We need 600 a year of an upright plate that holds one side of a drone's flight camera and lets the pilot set its tilt.

Datum: the camera's pivot axis, x forward, z up. The pivot is an M2 screw. A second M2 screw, 8.3 mm from it, turns with the camera and clamps the setting. With the lens level, that screw lies 145° round from the lens direction, measured upward over the top. The camera must stop at 25° and 70° up.

The plate stands between a floor 4 mm thick, its top at z = -18.5, and a roof 2.5 mm thick, its underside at z = 13.5. Screwed posts hold the two apart. Each has a round-ended slot, 9.6 x 1.7 mm, lengthways in x: the floor's is centred at x = 2.5, the roof's at x = -7. The plate must not rattle, and it sees crashes.

The slots in floor and roof set the thickness: 1.5 mm sheet leaves 0.2 mm of play. I use 7075-T6, routed and anodised black, because the plate takes knocks from the camera edge-on.

A tab 8.5 mm wide enters each slot, 3.8 mm deep below and 2.3 mm above, so neither comes through. Their tips are chamfered 0.5 mm to find the slots. The shoulders stand 32.08 mm apart in a 32 mm gap, so the roof's screws clamp the plate and stop the rattle. The 32.08 mm must be held to ±0.02 mm: routed to an ordinary ±0.1 mm, the plate could come out 0.02 mm shorter than the gap and rattle. Round reliefs of 0.8 mm radius beside the tabs remove the fillet that the cutter would leave, and the shoulders seat flat, except the one behind the roof's tab: only 0.04 mm of it is left, which bears nothing. The roof presses on the 4.3 mm in front of that tab, which lies between the two shoulders on the floor, so the plate is still clamped.

The pivot hole is 2.2 mm. The clamp screw runs in an arc slot of the same width at 8.3 mm radius. Its ends are shortened for the screw's 0.1 mm of side play, so the screw meets them at 25° and 70°. Two windows lighten the plate.

CAD program (CadQuery, mm):

```python
"""Camera side plate. Lies flat: its x and y are the craft's x and z. The camera's pivot is at x = 55, y = 26.5, not at the origin."""

import math
import cadquery as cq

BASE_Z, BASE_T = 4, 4  # the floor: height of its underside, and thickness
ROOF_T = 2.5
SIDE_T = 1.5
CAGE_CLEAR = 32
BASE_TOP = BASE_Z + BASE_T
ROOF_Z = BASE_TOP + CAGE_CLEAR
SIDES = (-1, 1)
M2_CLEAR = 2.2
TAB_W, TAB_PLAY, TAB_RELIEF, TAB_LEAD_IN = 8.5, 0.2, 0.8, 0.5
SIDE_NIP = 0.04  # each shoulder of a side plate stands this proud of the standoffs, so that the roof clamps it
SIDE_LOW, SIDE_HIGH = BASE_TOP - SIDE_NIP, ROOF_Z + SIDE_NIP
ROOF_TAB_X, BASE_TAB_X = 48, 57.5
SIDE_FRONT = [(68, SIDE_LOW, 0.5), (58.5, SIDE_HIGH, 0.5)]
SIDE_REAR = [(41.5, SIDE_HIGH, 0.5), (43.5, 30, 10), (43.8, 22, 5), (48, 16, 6), (48.5, SIDE_LOW, 0.5)]
SIDE_WINDOWS = [[(47.3, 38, 0.8), (54, 37.5, 0.8), (56.3, 32.7, 0.8), (49.3, 32.7, 0.8)],
                [(53, 16.7, 0.8), (61, 16.7, 0.8), (62.5, 14.1, 0.8), (54.5, 14.1, 0.8)]]
PIVOT_X = 55
PIVOT_Z = 26.5
TILT_RANGE = (25, 70)
LOCK_R, LOCK_ANGLE = 8.3, 145  # from the lens axis


def outline(corners):
    """A plate from (x, y, radius) corners."""
    shape = cq.Workplane("XY").polyline([corner[:2] for corner in corners]).close().extrude(SIDE_T)
    for x, y, radius in corners:
        if radius:
            shape = shape.edges("|Z").edges(cq.selectors.NearestToPointSelector((x, y, SIDE_T / 2))).fillet(radius)
    return shape


def polar(radius, angle):
    """The point at a radius and an angle in degrees."""
    return radius * math.cos(math.radians(angle)), radius * math.sin(math.radians(angle))


tabs = [(ROOF_TAB_X, SIDE_HIGH, ROOF_T - TAB_PLAY), (BASE_TAB_X, SIDE_LOW, TAB_PLAY - BASE_T)]
spare = math.degrees((M2_CLEAR - 2) / 2 / LOCK_R)  # the screw meets the slot's end at the end of the range

plate = outline(SIDE_FRONT + SIDE_REAR)
for x, z, height in tabs:
    reliefs = (
        cq.Workplane("XY")
        .pushPoints([(x + side * (TAB_W / 2 + TAB_RELIEF), z) for side in SIDES])
        .circle(TAB_RELIEF)
        .extrude(SIDE_T)
    )
    tab = cq.Workplane("XY").center(x, z + height / 2).rect(TAB_W, abs(height)).extrude(SIDE_T)
    plate = plate.cut(reliefs).union(tab)  # room for the cutter, so that the shoulders seat
plate = plate.edges("|Z").edges("<Y or >Y").chamfer(TAB_LEAD_IN)

for window in SIDE_WINDOWS:
    plate = plate.cut(outline(window))

start = LOCK_ANGLE + TILT_RANGE[0] + spare
end = LOCK_ANGLE + TILT_RANGE[1] - spare
inner, outer = LOCK_R - M2_CLEAR / 2, LOCK_R + M2_CLEAR / 2
pivot = (PIVOT_X, PIVOT_Z, 0)
swing = (
    cq.Workplane("XY", origin=pivot)
    .moveTo(*polar(outer, start))
    .threePointArc(polar(outer, (start + end) / 2), polar(outer, end))
    .tangentArcPoint(polar(inner, end), relative=False)
    .threePointArc(polar(inner, (start + end) / 2), polar(inner, start))
    .tangentArcPoint(polar(outer, start), relative=False)
    .close()
    .extrude(SIDE_T)
)
plate = plate.cut(swing)
plate = plate.cut(cq.Workplane("XY", origin=pivot).circle(M2_CLEAR / 2).extrude(SIDE_T))

result = plate
```
